A folded 3 mm steel beam carries three insulator posts and twists too easily. Design a piece to be welded beneath it that cures this. One per product, 600 a year.

The beam is 960 mm long between two cheeks. Its face slopes up to the rear at 29 degrees, and a vertical lip hangs from its front edge, 42 mm deep. Measure up the slope from that edge, and square to the face's top. The posts' M12 bolts pass through at 32 mm, at mid-length and 380 mm to each side. Sleeves 32 mm across stand round them, from 3 to 30 mm below the top. The space is free as far as 75 mm up the slope.

Line pull twists the beam with up to 130 N m at each post. The place is outdoors.

Three posts at 130 N m send 195 N m to each cheek. An open channel resists this only through its sheet thickness. A closed cell is far better, so the piece is an angle that shuts one against face and front lip.

Its long leg is 70 mm wide and lies on the sleeves' ends, 30 mm below the face's top. Its front edge meets the inside of the lip. The short leg, 30 mm, rises to the underside of the face, with its outside 57 mm up the slope and 6 mm clear of the sleeves. The cell encloses about 1,900 mm², so the shear stress is 195,000 / (2 x 1,900 x 3) = 17 MPa.

It runs the full 960 mm, because the twist has to reach the cheeks. Three 13.5 mm holes let the post bolts clamp face, sleeve and angle together. One bend in 3 mm mild steel makes it, and it is welded in and coated with the frame.

The coating doesn't reach the inside of the cell, and rain that creeps down the post bolts and out under the sleeves' ends, which are only clamped, would stand against the lip and rust it. So the long leg's front edge, the lowest line of the cell, has two notches, 12 mm wide and 12 mm deep, with their middles 40 mm from the ends. They drain the cell whichever end hangs lower, and at 17 MPa its wall can spare them. The weld leaves them open, and through them the cell is sprayed with cavity wax after coating.

The part in build123d (millimetres):

```python
"""Beam stiffener. Closes the beam to a box from cheek to cheek, so that the lines' pull on the posts doesn't twist it.

z runs along the beam from its mid-length, x to the rear and y up. The origin is the isolator shaft's axis; from it the beam's front edge lies at x = -244, y = -80.
"""

from itertools import cycle
from math import acos, atan2, cos, degrees, radians, sin, tan
from build123d import *

def polar(r, angle, at=(0, 0)):
    return (at[0] + r * cos(radians(angle)), at[1] + r * sin(radians(angle)))


def beside(at, angle, along, left):
    """The point so far along a direction, and so far to its left."""
    return polar(left, angle + 90, polar(along, angle, at))


def heading(a, b):
    return degrees(atan2(b[1] - a[1], b[0] - a[0])) % 360


PITCH = 380
POLES = (-PITCH, 0, PITCH)
SHEET = 3  # box, isolator frame, levers; also their inside bend radius
LEAN = 29  # of the beam, the posts and the knives
FRAME_X = 480
BEAM_EDGE = (-493, 166)
STIFFENER_UP = 57
STIFFENER_DEPTH = 33
POST_HOLE = 13.5
DRAIN, DRAIN_INSET = 12, 40  # the notches' width and depth, and their distance from the ends


def slope(up, out):
    """A place so far up the beam's slope, and so far out from it."""
    return beside(BEAM_EDGE, LEAN, up, out)


POST_UP = 32
ISO_SHAFT = (-249, 246)
CUT = Mode.SUBTRACT
FAR = 600


def outline(corners):
    """A face through corners (x, y) or (x, y, radius)."""
    edges, ends = [], []
    for before, here, after in zip([corners[-1], *corners], corners, [*corners[1:], corners[0]]):
        p = Vector(here[:2])
        if len(here) < 3:
            ends.append((p, p))
            continue
        a, b = (Vector(before[:2]) - p).normalized(), (Vector(after[:2]) - p).normalized()
        half = acos(a.dot(b)) / 2
        ends.append((p + a * (here[2] / tan(half)), p + b * (here[2] / tan(half))))
        edges.append(Edge.make_three_point_arc(ends[-1][0], p + (a + b).normalized() * (here[2] / sin(half) - here[2]), ends[-1][1]))
    edges += [Edge.make_line(a[1], b[0]) for a, b in zip(ends, [*ends[1:], ends[0]]) if (a[1] - b[0]).length > 1e-6]
    return Face(Wire(edges))


def disc(d, at=(0, 0)):
    return Pos(*at) * Face(Wire.make_circle(d / 2))


def strip(points, t, *radii):
    """The section of bent sheet: points along one face, the thickness to their left, and the radius inside all bends or inside each."""
    ways = [heading(a, b) for a, b in zip(points, points[1:])]
    near, far = [points[0]], [polar(t, ways[0] + 90, points[0])]
    for p, a, b, r in zip(points[1:], ways, ways[1:], cycle(radii)):
        bend = (b - a + 180) % 360 - 180
        near.append((*p, r + t if bend > 0 else r))
        far.append((*polar(t / cos(radians(bend / 2)), a + bend / 2 + 90, p), r if bend > 0 else r + t))
    return outline([*near, points[-1], polar(t, ways[-1] + 90, points[-1]), *far[::-1]])


def layer(sketch, z0, z1, mode=Mode.ADD, plane=Plane.XY):
    """Extrudes a sketch between two heights over a plane."""
    extrude(plane.offset(z0) * sketch, amount=z1 - z0, dir=plane.z_dir, mode=mode)


def boss(d, z0, z1, at=(0, 0), mode=Mode.ADD, plane=Plane.XY):
    layer(disc(d, at), z0, z1, mode, plane)


def holes(d, places=((0, 0),), z0=-FAR, z1=FAR, plane=Plane.XY):
    for at in places:
        boss(d, z0, z1, at, CUT, plane)


def from_(origin, *points):
    """Places in the product, seen from a piece's own origin."""
    return [(p[0] - origin[0], p[1] - origin[1], *p[2:]) for p in points]


BEAM_TOP = Plane((*from_(ISO_SHAFT, slope(POST_UP, 0))[0], 0), x_dir=(0, 0, 1), z_dir=(*polar(-1, LEAN + 90), 0))  # under the middle post; z points into the beam

front = (SHEET - (STIFFENER_DEPTH - SHEET) * sin(radians(LEAN))) / cos(radians(LEAN))
corners = from_(ISO_SHAFT, slope(front, -STIFFENER_DEPTH), slope(STIFFENER_UP, -STIFFENER_DEPTH), slope(STIFFENER_UP, -SHEET))
with BuildPart() as stiffener:
    layer(strip(corners, SHEET, SHEET), -FRAME_X, FRAME_X)
    holes(POST_HOLE, [(x, 0) for x in POLES], plane=BEAM_TOP)
    root = POST_UP - front - DRAIN  # down the slope from the posts
    for x in (DRAIN_INSET - FRAME_X, FRAME_X - DRAIN_INSET):  # the weld leaves these open, to drain the cell and to spray wax into it
        layer(outline([(x - DRAIN / 2, root, SHEET), (x + DRAIN / 2, root, SHEET), (x + DRAIN / 2, FAR), (x - DRAIN / 2, FAR)]), 0, FAR, CUT, BEAM_TOP)

result = stiffener.part
```
